Squads want somewhere to hang a line or a thin sling on the robot's arm and wrist. Design one knob for all four places, 120 a year.

Take the outer surface as datum. On the arm there is a 6.6 mm clearance hole through 10 mm of plate, then an M6 thread, with the hole ending 23.5 mm below the surface. On the wrist the clearance hole is 8 mm deep and the thread starts there, ending at 22 mm or deeper.

The line is up to 2.5 mm thick and may pull sideways with 750 N, the most that the robot lifts. It must not slip off or be cut. Gloved hands will use it in rain and mud, and the arm passes close to door frames, so keep it within 15 mm of the surface.

The knob is turned in one piece from 303 stainless bar, which cuts freely and needs no paint where a line would rub it off.

A bought M6 x 25 cap screw of stainless class 70 holds it, through a 6.6 mm hole with a counterbore 11 mm wide and 7 mm deep. The screw reaches 21 mm below the surface. It finds 11 mm of thread on the arm and 13 mm on the wrist, and bottoms in neither. A 14 mm neck, 3 mm high, holds the line close to the surface. A pull of 750 N then acts only about 1.5 mm out, and the neck's broad foot takes the tilt.

The head is 24 mm across, so it stands 5 mm over the neck all round. Its outer edge has a 3 mm radius for gloves and door frames, and the knob ends 11 mm from the surface. The screw's head lies 1 mm below that end. A 5 mm key tightens it to 7 Nm, and threadlocker keeps it.

At 7 Nm the screw clamps the foot with about 5,800 N, whose friction holds 870 N. A stud turned on the knob would save the screw, but it could only be tightened by grip. Some 1.5 Nm would clamp the foot with about 1,250 N, whose friction holds only 190 N; the other 560 N would bend the stud across the arm's 10 mm of clearance hole. Even with the foot kept flat that is 560 x 10 / 2 / 12.7 = 220 MPa, on top of 62 from the clamping, and 303 may yield at about 200.

The model, in build123d, leaves out the bought screw:

```python
"""Knob.

make_knob draws it with the outer surface at z = 0 and z outwards; the result stands in its place on the right of the leaning lower arm, in the robot's coordinates.
"""

from collections import namedtuple
from dataclasses import dataclass, replace
from build123d import *

SHOULDER_Z = 505
LEAN = 49
CH = -0.5  # as the third number of a corner: a lead-in chamfer; positive numbers are radii
CAP = "ISO4762"
BUTTON = "ISO7380"
ARM_Y, ARM_W, ARM_COVER = 187, 36, 6
ARM_OUT = ARM_Y + ARM_W / 2
BEAM_PLATE_T = 4
ARM_BOLT_PAIR, ARM_KNOB_AT = [(-25, 463), (-26, 421)], (-39, 445)
Y = Vector(0, 1, 0)
HERE = Location()


def facing(point, out, x_dir=None):
    """A place at the point, with its z along out."""
    return Plane(point, x_dir=x_dir, z_dir=out).location


def outline(corners):
    """A closed outline; a corner's third number rounds it, or chamfers it if negative."""
    points = [c[:2] for c in corners]
    clockwise = sum(a[0] * b[1] - a[1] * b[0] for a, b in zip(points, points[1:] + points[:1])) < 0
    with BuildSketch() as sketch:
        Polygon(*(points[::-1] if clockwise else points), align=None)
        for u, v, size in (c for c in corners if len(c) == 3):
            corner = sketch.vertices().sort_by_distance((u, v, 0))[0]
            fillet(corner, size) if size > 0 else chamfer(corner, -size)
    return sketch.sketch


def turned(corners, mode=Mode.ADD, at=HERE):
    """Revolves an outline in r and z."""
    revolve(at * (Plane.XZ * outline(corners)), Axis.Z.located(at), mode=mode)


@dataclass(frozen=True)
class Screws:
    """Screws of one size: each spot is under a head, z outwards; grip is the thickness that they clamp. A dowel's spot is its outer end, its grip the length to the joint."""

    standard: str
    d: float
    length: float
    grip: float
    spots: list

    def at(self, *places):
        return replace(self, spots=[place * spot for place in places for spot in self.spots])

    @property
    def both(self):
        """With their mirror images on the other side of y = 0."""
        flip = lambda v: Vector(v.X, -v.Y, v.Z)
        return replace(self, spots=self.spots + [facing(flip(s.position), flip(s.z_axis.direction)) for s in self.spots])


def on_y(y, way, points):
    return [facing((x, y, z), Y * way) for x, z in points]


ARM_BOLTS = Screws(BUTTON, 8, 25, ARM_COVER + BEAM_PLATE_T, on_y(-ARM_OUT - BEAM_PLATE_T, -1, ARM_BOLT_PAIR)).both
ARM_KNOBS = Screws(CAP, 6, 20, ARM_BOLTS.grip, on_y(-ARM_OUT - BEAM_PLATE_T, -1, [ARM_KNOB_AT])).both


def make_knob():
    """Bored and counterbored for an M6 x 25 cap screw, whose head lies 1 below the knob's end."""
    with BuildPart() as knob:
        turned([(3.3, 0), (7, 0), (7, 3), (12, 3, CH), (12, 11, 3), (5.5, 11), (5.5, 4), (3.3, 4)])
    return knob.part


Link = namedtuple("Link", "body place")


def shifted(link, place, body=None):
    return Link(body or link.body, link.place * place)


turret = Link("turret", Pos(0, 0, SHOULDER_Z))
lower_arm = shifted(turret, Rot(0, -LEAN, 0), "lower arm")
Copy = namedtuple("Copy", "name link place")
COPIES = {}


def fit(name, piece, links, *spots):
    """Copies of a piece: one at each spot on each link."""
    made = []
    for link in [links] if isinstance(links, Link) else links.values():
        for spot in spots or [HERE]:
            copies = COPIES.setdefault(name, [])
            copies.append(Copy(f"{name}-{len(copies) + 1}", link, link.place * spot))
            made.append(link.place * spot * piece)
    return made


result = [*fit('Knob', (knob := make_knob()), lower_arm, *ARM_KNOBS.spots)][0]
```
